Design the top cover of a 25 g indoor quadcopter. It is the face customers see, and it clamps the flight board. We need 200,000 a year.

The origin is on the floor, midway between the four rotor axes; the nose points to -y.
- Board: top face at z 20.4, resting on posts at (0, -8) and (0, 19.2). Screws of 1.4 mm come up through both posts and end at z 23.8.
- Rotors: axes at (±26, ±21), blades to radius 15.5 and z 24.4. Guard rings reach radius 18.5 and z 22.5.
- Frame: side and tail walls end at z 22.5. Ledges at z 20.1, x ±21.1 to ±22, y ±1 can carry the cover's sides.
- Under it: a foam block to z 25.9 at (-4.7, -4.4), and a wire to z 25 along x 6.4.
- Power slider: top at z 23.55 at the tail; the cover must keep it from lifting off.
- Nose: the belly cover's front wall ends at z 19.35, at y -25.7 and x ±6.3; the top cover closes the nose above it.

Stay below z 35. The aircraft falls 1.5 m onto hard floors, sometimes upside down.

The cover must be light, good-looking and able to bend when it lands on its back. I mould it in polypropylene, with a polished cavity for the outside. The walls are 0.8 mm, and the roof is 0.95 mm measured upright; the wings' tips are solid.

Two bosses reach down from the roof to the board's face at z 20.4, so the screws that hold the cover also clamp the board. The pilots start at 1.15 mm and narrow slightly upward, and the screws go 3.4 mm into them.

The plan is hollowed round each rotor, with arcs that stay outside the blades' radius of 15.5 mm. Between the front and rear rings it runs out into two wings. Each wing stands on its ledge by a small foot 0.8 mm thick, which props the wide sides.

The skirt leans 9 degrees, which frees it from the mould. Each wing has a window in a funnel. The windows widen upward by 3 degrees a side, because the two mould halves meet there. At the tail the rim passes about 0.3 mm over the slider and keeps it down.

The model, in build123d:

```python
"""Canopy."""

import functools
import math
from build123d import *

WALL = 0.8  # of the canopy
DRAFT = 1
SHUT_OFF = 3  # lean of faces along which the mould's halves pass each other
FAR = 40  # reach of a cutting sketch
BRIDGE_FLOOR_Z = 20.1
POST_YS = (-8, 19.2)
PILOT_D = 1.1
BOSS_D = 3.1
CROWN = [(-28, 20.9, 5.2, 0.8), (-22, 24.6, 5.2, 0.85), (-16, 27.3, 5, 0.85), (-10, 29.3, 4.8, 0.82), (-4, 30.5, 4.7, 0.95), (2, 31, 4.9, 1.04),
         (8, 31.1, 5.2, 1.04), (14, 30.7, 5.3, 1.05), (20, 29.8, 5.1, 1.05), (26, 28.5, 4.7, 1), (33, 26.6, 4.2, 1)]
FLANK = [(0, 0.3), (1.3, 0.85), (3.2, 2.3), (6, 4.1), (9.5, 5.5), (15, 7.2), (20, 9)]
CANOPY_NOSE = [(0, -26), (6.4, -25.7)]
CANOPY_ARCS = [[(7.6, -20.5), (9.3, -14.9), (13.5, -9.7)], [(13.5, -9.7), (17.5, -4.9), (22.5, -2.8)], [(22.5, 2.8), (17.3, 5), (12.4, 10)], [(12.4, 10), (9.7, 16.5), (9.7, 25.5)]]
CANOPY_TAIL = [(6.9, 28.4), (5.1, 32)]
CANOPY_RIM = [(-26, 19.45), (-21, 21), (-16.5, 22.55), (-9.5, 23.9), (8, 23.9), (15, 22.7), (25.5, 22.7), (32, 24.2)]  # place, height
WING_RIM = [(12.7, 23.9), (22.3, 21.3)]  # distance from the middle, height
CANOPY_Z, SKIRT_LEAN, BROW = 19, 9, [(-26.1, 19.9), (-24.5, 23.2)]
WINDOW, WINDOW_R, WINDOW_Z, WING_SOLID_X = [(14, 3.2), (19.5, 1.3)], 0.9, 21, 16.2
SCOOP, SCOOP_R = [(12.6, 4.5), (19.8, 1.75)], 1.5  # the mouth of the funnel round each window
SCOOP_Z, SCOOP_H, SCOOP_TILT = 23.9, 2.6, 8  # at the window's inboard side; the funnel falls toward the wing's tip
CANOPY_BLEND, WINDOW_BLEND = 1.15, 0.3
WING_FOOT_X, WING_FOOT_W = 21.9, 2
ROOF_T = 0.95  # measured upright
BOARD_Z, BOARD_T = 19.6, 0.8
BOARD_TOP = BOARD_Z + BOARD_T


def tan(degrees):
    return math.tan(math.radians(degrees))


def both_sides(points):
    """An outline from its left half."""
    return points + [(-x, y) for x, y in reversed(points) if x]


def prism(plane, points, reach=FAR):
    """An outline on a plane, run through to both sides."""
    with BuildPart() as bar:
        with BuildSketch(plane):
            Polygon(*points, align=None)
        extrude(amount=reach, both=True, dir=plane.z_dir)
    return bar.part


def block(x0, x1, y0, y1, z0, z1, taper=DRAFT):
    """A drafted block that has these sizes at z0 and narrows toward z1, up or down."""
    with BuildPart() as pad:
        with BuildSketch(Plane.XY.offset(z0)):
            with Locations(((x0 + x1) / 2, (y0 + y1) / 2)):
                Rectangle(abs(x1 - x0), abs(y1 - y0))
        extrude(amount=z1 - z0, taper=taper)
    return pad.part


def peg(x, y, d, z0, z1, taper=DRAFT):
    """A drafted round boss or core pin that has this diameter at z0 and narrows toward z1, up or down."""
    with BuildPart() as pin:
        with BuildSketch(Plane.XZ):
            Polygon((0, z0), (d / 2, z0), (d / 2 - abs(z1 - z0) * tan(taper), z1), (0, z1), align=None)
        revolve(axis=Axis.Z)
    return pin.part.moved(Pos(x, y))


def under_rim(lift=0.0):
    """All that lies below the canopy's lower edge, as seen from the side."""
    rim = [(y, z + lift) for y, z in CANOPY_RIM]
    return prism(Plane.YZ, [(-2 * FAR, rim[0][1]), *rim, (2 * FAR, rim[-1][1]), (2 * FAR, -FAR), (-2 * FAR, -FAR)], 2 * FAR)


@functools.cache
def roof():
    """All that lies under the canopy's top skin: a crowned band, two shoulders and flanks that run out into the wings."""
    with BuildPart() as dome:
        for y, crown, band, steep in CROWN:
            flank = [(band + out, crown - steep * fall) for out, fall in FLANK]
            points = [(-x, z) for x, z in reversed(flank)] + [(0, crown)] + flank
            with BuildSketch(Plane.XZ.offset(-y)):
                with BuildLine():
                    Spline(*points)
                    Polyline(points[-1], (points[-1][0], 5), (points[0][0], 5), points[0])
                make_face()
        loft()
    return dome.part


def canopy_body(inset=0.0):
    """The canopy as one solid, or what lies so far inside its skin."""
    with BuildPart() as shell:
        with BuildSketch(Plane.XY.offset(CANOPY_Z)):
            with BuildLine():
                Line(CANOPY_NOSE[1], CANOPY_ARCS[0][0])
                for points in CANOPY_ARCS:
                    ThreePointArc(*points)
                Line(CANOPY_ARCS[1][-1], CANOPY_ARCS[2][0])
                Polyline(CANOPY_ARCS[-1][-1], *CANOPY_TAIL)
                mirror(about=Plane.YZ)
                ThreePointArc(CANOPY_NOSE[1], CANOPY_NOSE[0], both_sides(CANOPY_NOSE)[-1])
                Line(*both_sides(CANOPY_TAIL)[1:3])
            make_face()
            if inset:
                offset(amount=-inset, kind=Kind.INTERSECTION)
        extrude(amount=13, dir=(0, 0, 1), taper=SKIRT_LEAN)
        add(roof().moved(Pos(0, 0, -inset * ROOF_T / WALL)), mode=Mode.INTERSECT)
        (y0, z0), (y1, z1) = [(y + 1.15 * inset, z) for y, z in BROW]
        add(prism(Plane.YZ, [(2 * y0 - y1, 2 * z0 - z1), (2 * y1 - y0, 2 * z1 - z0), (2 * y0 - y1, 2 * z1 - z0)]), mode=Mode.SUBTRACT)
        if not inset:
            fillet(shell.edges() - shell.faces().sort_by(Axis.Z)[0].edges(), CANOPY_BLEND)
    return shell.part


def under_canopy(lift=0.0):
    """All that lies below the canopy's lower edge and its drooping wings."""
    (x0, z0), (x1, z1) = WING_RIM
    slope = (z1 - z0) / (x1 - x0)
    with BuildPart() as below:
        add(under_rim(lift))
        add(prism(Plane.XZ, both_sides([(x0 - 10, z0 + lift - 10 * slope), (2 * FAR, z0 + lift + (2 * FAR - x0) * slope), (2 * FAR, -FAR)]), 2 * FAR), mode=Mode.INTERSECT)
    return below.part


def wing_windows(grow=0.0):
    """The two windows, which open upward; grown, the collars round them, which narrow downward too."""
    with BuildPart() as windows:
        with BuildSketch(Plane.XY.offset(WINDOW_Z)) as outline:
            Polygon(*WINDOW, *[(x, -y) for x, y in reversed(WINDOW)], align=None)
            fillet(outline.vertices(), WINDOW_R)
            if grow:
                offset(amount=grow)
        extrude(amount=8, dir=(0, 0, 1), taper=-SHUT_OFF)
        mirror(about=Plane.YZ)
    return windows.part


def wing_scoops(grow=0.0):
    """The funnels that open the windows toward the crown; grown, the walls under them."""
    throat = Plane(origin=(WINDOW[0][0], 0, SCOOP_Z - grow / 3)).rotated((0, SCOOP_TILT, 0))
    with BuildPart() as scoops:
        for height, corners, radius in ((0, WINDOW, WINDOW_R), (SCOOP_H, SCOOP, SCOOP_R)):
            with BuildSketch(Plane(throat.origin + (0, 0, height), throat.x_dir, throat.z_dir)) as outline:
                half = [(x - WINDOW[0][0], y) for x, y in corners]
                Polygon(*half, *[(x, -y) for x, y in reversed(half)], align=None)
                fillet(outline.vertices(), radius)
                if grow:
                    offset(amount=grow)
        loft(ruled=True)
        mirror(about=Plane.YZ)
    return scoops.part


def canopy_room(inset):
    with BuildPart() as room:
        add(canopy_body(inset))
        reach = WING_SOLID_X + WALL - inset
        add(block(-reach, reach, -FAR, FAR, CANOPY_Z - 1, FAR), mode=Mode.INTERSECT)
        add([wing_windows(inset), wing_scoops(inset)], mode=Mode.SUBTRACT)
    return room.part


@functools.cache
def make_canopy():
    with BuildPart() as canopy:
        add(canopy_body())
        add([wing_windows(), wing_scoops()], mode=Mode.SUBTRACT)
        fillet([edge for mouth in canopy.faces().sort_by(Axis.Z)[-1].inner_wires() for edge in mouth.edges()], WINDOW_BLEND)
        add(canopy_room(WALL), mode=Mode.SUBTRACT)
        add(under_canopy(), mode=Mode.SUBTRACT)
        add([block(side * (WING_FOOT_X - WALL), side * WING_FOOT_X, -WING_FOOT_W / 2, WING_FOOT_W / 2, WING_RIM[1][1] + 0.7, BRIDGE_FLOOR_Z) for side in (1, -1)])  # the wings stand on the frame's ledges
        # two cored bosses clamp the board on the frame's posts
        with BuildPart():
            add([peg(0, y, BOSS_D - 0.2, BOARD_TOP, FAR, -0.6) for y in POST_YS])
            add(roof().moved(Pos(0, 0, -ROOF_T / 2)), mode=Mode.INTERSECT)
            add([peg(0, y, PILOT_D + 0.05, BOARD_TOP, BOARD_TOP + 8, 0.6) for y in POST_YS], mode=Mode.SUBTRACT)
    return canopy.part


result = make_canopy()
```
